On each rear arm of a drone a satellite antenna stands on top of the motor pod. Please design the base between the pod and the antenna.

The pod ends in a flat shoulder, z = 0, an octagon of 25 × 23 mm with its corners cut back 4.5 mm along both sides and rounded to 3 mm. On it stands a spigot 4 mm high, whose outline is the shoulder's, set in 1.6 mm all round at the foot and 1.9 mm at the top. The spigot is an octagon of 21.8 × 19.8 mm at its foot and 21.2 × 19.2 mm at its top, and the antenna's cable comes up through it. The antenna weighs 16 g and has a round foot of 36 mm, which should sit level with the spigot's top, on the same centre.

A round cap covers the antenna. Its rim is 49 mm outside and 45.4 mm inside, and rests at z = 4. Two 2.2 mm screws enter the cap from below, 25.5 mm either side of centre across the spigot's shorter width. Rain must not run in under the rim. Make 40,000 a year.

With 16 g to carry, shape matters here more than strength. I mould the tray in PC-ABS in a plain two-part mould, since every face can be drawn along z.

It is a disc 4 mm thick, 49 mm across at the cap's rim and coned to 43 mm underneath. The octagonal opening follows the spigot's taper with 0.1 mm all round for glue, and its flats stop the tray from turning. At least 5 mm of flat remains under the edge of the antenna's foot, enough to bond it.

A ring 1.5 mm high stands inside the cap's rim. At 45.2 mm across its foot it centres the cap with 0.1 mm a side, and water that creeps under the rim meets a step.

Two round ears carry the screws outside that ring, so their holes do not open into the antenna's space. The ears are 3 mm thick and start 1 mm above the shoulder, which partly sinks the screw heads.

CAD program (CadQuery, mm):

```python
"""Antenna tray. The pod's shoulder, z = 0 in the brief, lies at z = 38 here, and the tray's centre at x = 19.5."""

import math
import cadquery as cq

DRAFT = 1.0
TOWER = [(0, -14, 33, 14), (14, -9, 32.7, 13.5), (23, 4, 32.4, 12.6), (38, 7, 32, 11.5)]  # z, inner x, outer x, half width
TOWER_Z = 38
SPIGOT_Z = 42
MAST_X = 19.5
CAP_D = 49
CAP_SCREWS = [(MAST_X, y) for y in (-25.5, 25.5)]


def both_sides(half):
    """An outline from its half on +y."""
    return half + [(x, -y) for x, y in reversed(half)]


def octagon(w, h, corner, x=0):
    return both_sides([(x + w / 2, h / 2 - corner), (x + w / 2 - corner, h / 2), (x - w / 2 + corner, h / 2), (x - w / 2, h / 2 - corner)])


def lean(height, draft):
    return abs(height) * math.tan(math.radians(draft))


def posts(d, z0, z1, spots, draft=DRAFT):
    """Drafted round bosses, d across at z0."""
    direction = cq.Vector(0, 0, math.copysign(1, z1 - z0))
    post = cq.Solid.makeCone(d / 2, d / 2 - lean(z1 - z0, draft), abs(z1 - z0), cq.Vector(0, 0, z0), direction)
    return cq.Workplane("XY").pushPoints(spots).eachpoint(lambda loc: post.moved(loc))


def tower_section(z, x0, x1, half, inset=0):
    corner = 4.5 - inset * (2 - math.sqrt(2))
    points = octagon(x1 - x0 - 2 * inset, 2 * (half - inset), corner, (x0 + x1) / 2)
    return (
        cq.Sketch()
        .polygon(points + points[:1])
        .vertices()
        .fillet(3 - inset)
        .moved(cq.Location(cq.Vector(0, 0, z)))
    )


def make_antenna_tray():
    r, top = CAP_D / 2, TOWER[-1][1:]
    tray = (
        cq.Workplane("XZ", origin=(MAST_X, 0, 0))
        .polyline([(0, TOWER_Z), (r - 3, TOWER_Z), (r, SPIGOT_Z - 1.5), (r, SPIGOT_Z), (r - 1.9, SPIGOT_Z), (r - 2.2, SPIGOT_Z + 1.5), (r - 3.6, SPIGOT_Z + 1.5), (r - 3.7, SPIGOT_Z), (0, SPIGOT_Z)])
        .close()
        .revolve(360, (0, 0, 0), (0, 1, 0))
    )
    tray = tray.union(posts(6, SPIGOT_Z, TOWER_Z + 1, CAP_SCREWS))
    opening = (
        cq.Workplane("XY")
        .placeSketch(tower_section(TOWER_Z, *top, 1.5), tower_section(SPIGOT_Z, *top, 1.8))
        .loft(ruled=True)
    )
    holes = (
        cq.Workplane("XY", origin=(0, 0, TOWER_Z))
        .pushPoints(CAP_SCREWS)
        .circle(2.4 / 2)
        .extrude(SPIGOT_Z - TOWER_Z)
    )
    return tray.cut(opening).cut(holes)


result = make_antenna_tray()
```
